Insulate one flank of a stator tooth from its coil, and that coil from the next one in the same slot, which belongs to another phase. The tooth is 11 mm wide and 75 mm long; its flank runs from 42.5 to 52.3 mm from the motor's axis, with the yoke at right angles to it. The tooth tip's underside slopes 31° from square, toward the axis, and drops 2.2 mm by its edge. The slot's middle plane leans 15° from the tooth's centreline. Plastic saddles carry the tooth's outline on for 4 mm past each end of the stack. The coil, 21 turns of 1.4 mm enamelled wire, is wound over the liner by machine, and the amplifier runs on 200 V. With two to a slot, 480,000 are used a year.

One strip can do both jobs if it is folded. It lines the flank and the yoke, runs square to the flank over the hollow that the sloping tip leaves, and its free flap is turned back over the finished coil. The flap then lies along the slot's middle, 0.03 mm short of it, so two liners fit side by side and put two films between the phases.

The material is PET film 0.35 mm thick, stiff enough to keep its creases while the wire is laid. It is creased hot into a long channel and cut to length, which needs no tool per piece at nearly half a million a year. The creases have an inner radius of 0.35 mm, so the film bends without cracking.

The length is 80 mm. It stands 2.5 mm past the iron at each end and laps the saddles, so the wire never faces a bare edge of the stack. PET keeps the winding below about 130 °C.

CAD program (CadQuery, mm):

```python
"""Slot liner. It sticks to one flank of the top tooth; its flap is folded over the wound coil and parts the phases. The shortest way from wire to iron is 2.9."""

import math
import cadquery as cq

STACK_L = 75
TEETH = 12
TOOTH_W = 11
SLOT_IN = 42.5
SLOT_OUT = 52.3
LINER_T, LINER_R, LINER_OVER, LINER_GAP = 0.35, 0.35, 2.5, 0.03  # it overhangs the stack at both ends; its flap stays off the slot's middle
TOOTH_PITCH = 360 / TEETH


def lean(height, angle):
    return height * math.tan(math.radians(angle))


def slot_middle(y):
    """How far a liner reaches from its tooth's middle, at the height y."""
    return lean(y, TOOTH_PITCH / 2) - LINER_GAP


LINER_PATH = [  # its outer face: over the tooth's sloping tip, along its flank and yoke, and back between the two coils of the slot
    (slot_middle(SLOT_IN), SLOT_IN), (TOOTH_W / 2, SLOT_IN), (TOOTH_W / 2, SLOT_OUT), (slot_middle(SLOT_OUT), SLOT_OUT),
    (slot_middle(SLOT_IN + 2 * LINER_T), SLOT_IN + 2 * LINER_T)]
LINER_L = STACK_L + 2 * LINER_OVER

flap_angle = math.radians(TOOTH_PITCH / 2)
flap_x, flap_y = LINER_PATH[-1]
inner_path = [  # its inner face, one thickness further in
    (slot_middle(SLOT_IN), SLOT_IN + LINER_T),
    (TOOTH_W / 2 + LINER_T, SLOT_IN + LINER_T),
    (TOOTH_W / 2 + LINER_T, SLOT_OUT - LINER_T),
    (slot_middle(SLOT_OUT - LINER_T) - LINER_T / math.cos(flap_angle), SLOT_OUT - LINER_T),
    (flap_x - LINER_T * math.cos(flap_angle), flap_y + LINER_T * math.sin(flap_angle))]

liner = cq.Workplane("XY").polyline(LINER_PATH + inner_path[::-1]).close().extrude(LINER_L)

# the three folds
for path, radius in ((LINER_PATH, LINER_R + LINER_T), (inner_path, LINER_R)):
    for x, y in path[1:-1]:
        liner = liner.edges(cq.selectors.NearestToPointSelector((x, y, LINER_L / 2))).fillet(radius)

result = liner
```
